- The face of a 100 mm hydraulic pressure gauge, read from 1 m.
- Datum: the pointer's axis, y up.
- Scales: 0 to 3000 psi by 50 and 0 to 20,500 kPa by 500, on one 270° sweep, clockwise from the lower left. 3000 psi is 20,680 kPa.
- Pointer: reaches 39 mm from the axis, tail 16.7 mm, and turns 2.2 mm in front of the face. Its 2 mm shaft passes through the centre.
- Two posts, 5 mm across and tapped M2, at (±4.6, -15.5); countersunk screws with 3.8 mm heads.
- The window shows a circle 92.6 mm across, which is also the room.
- Immersed in glycerin, -20 to 60 °C.
- Quantity: 60,000 a year.

Marks under liquid must last, so I coin them 0.3 mm deep into a 1 mm aluminium disc, in the same stroke as the countersinks. White paint covers the disc and black fills the ticks.

The psi ticks stand outward from a 33.1 mm circle, 4.5° or 2.6 mm apart. The longest end at 38.6 mm, just inside the pointer's reach. The kPa ticks point inward from 31.5 mm, so the two scales don't mix. Every tenth tick is 0.8 mm thick against 0.35, for counting from a distance. A thick 6° mark shows zero. Numerals still have to be added.

The disc is 87.5 mm across, which leaves 2.5 mm all round in the window. In sheet this thin the countersinks are shallow: the screw heads stand 0.6 mm proud, and the pointer's tail clears them by 1.6 mm.

The model, in FreeCAD:

```python
"""Dial."""

import math

import FreeCAD as App
import Part
from FreeCAD import Vector

FULL_BAR = 206.8
SWEEP = 270
ZERO_ANGLE = 225
DIAL_D = 87.5
DIAL_SCREWS = [(-4.6, -15.5), (4.6, -15.5)]
PSI_R, PSI_TICKS, KPA_R, KPA_TICKS = 33.1, 60, 31.5, 41
PSI_PITCH, KPA_PITCH = SWEEP / PSI_TICKS, SWEEP * 500 / (100 * FULL_BAR)
TICK_SHORT, TICK_MID, TICK_LONG = 2.7, 4.2, 5.5
LINE_THIN, LINE_BOLD, ENGRAVED, ZERO_BAND = 0.35, 0.8, 0.3, 6
DIAL_T = 1
DIAL_HOLE = 4
DIAL_SCREW_HOLE = 2.4
DIAL_SINK = 3.2


def polar(r, angle):
    return Vector(r * math.cos(math.radians(angle)), r * math.sin(math.radians(angle)), DIAL_T)


def band(r, width, start, sweep):
    """An arc-shaped groove of the given width, centred on radius r."""
    inner, outer = r - width / 2, r + width / 2
    middle, end = start + sweep / 2, start + sweep
    edges = [
        Part.LineSegment(polar(inner, start), polar(outer, start)).toShape(),
        Part.Arc(polar(outer, start), polar(outer, middle), polar(outer, end)).toShape(),
        Part.LineSegment(polar(outer, end), polar(inner, end)).toShape(),
        Part.Arc(polar(inner, end), polar(inner, middle), polar(inner, start)).toShape(),
    ]
    return Part.Face(Part.Wire(edges)).extrude(Vector(0, 0, -ENGRAVED))


def tick(r, angle, length, width):
    """A radial groove with its middle at radius r."""
    groove = Part.makeBox(length, width, ENGRAVED, Vector(r - length / 2, -width / 2, DIAL_T - ENGRAVED))
    return groove.rotated(Vector(0, 0, 0), Vector(0, 0, 1), angle)


engraved = True

dial = Part.makeCylinder(DIAL_D / 2, DIAL_T)
dial = dial.cut(Part.makeCylinder(DIAL_HOLE / 2, DIAL_T))
for x, y in DIAL_SCREWS:
    dial = dial.cut(Part.makeCylinder(DIAL_SCREW_HOLE / 2, DIAL_T, Vector(x, y, 0)))

if engraved:
    for x, y in DIAL_SCREWS:
        sink = Part.makeCone(0, DIAL_SINK / 2, DIAL_SINK / 2, Vector(x, y, DIAL_T - DIAL_SINK / 2))
        dial = dial.cut(sink)

    marks = [band((PSI_R + KPA_R) / 2, PSI_R - KPA_R, ZERO_ANGLE + ZERO_BAND / 2, -ZERO_BAND)]
    # psi ticks point outward, kPa ticks inward
    for r, count, pitch, way in ((PSI_R, PSI_TICKS, PSI_PITCH, 1), (KPA_R, KPA_TICKS, KPA_PITCH, -1)):
        marks.append(band(r, LINE_THIN, ZERO_ANGLE, -count * pitch))
        for i in range(1, count + 1):
            angle, length = ZERO_ANGLE - i * pitch, TICK_SHORT if i % 2 else TICK_MID if i % 10 else TICK_LONG
            width = LINE_THIN if i % 10 else LINE_BOLD
            marks.append(tick(r + way * length / 2, angle, length, width))

    dial = dial.cut(marks[0].multiFuse(marks[1:]).removeSplitter())

result = dial.removeSplitter()
Part.show(result)
```
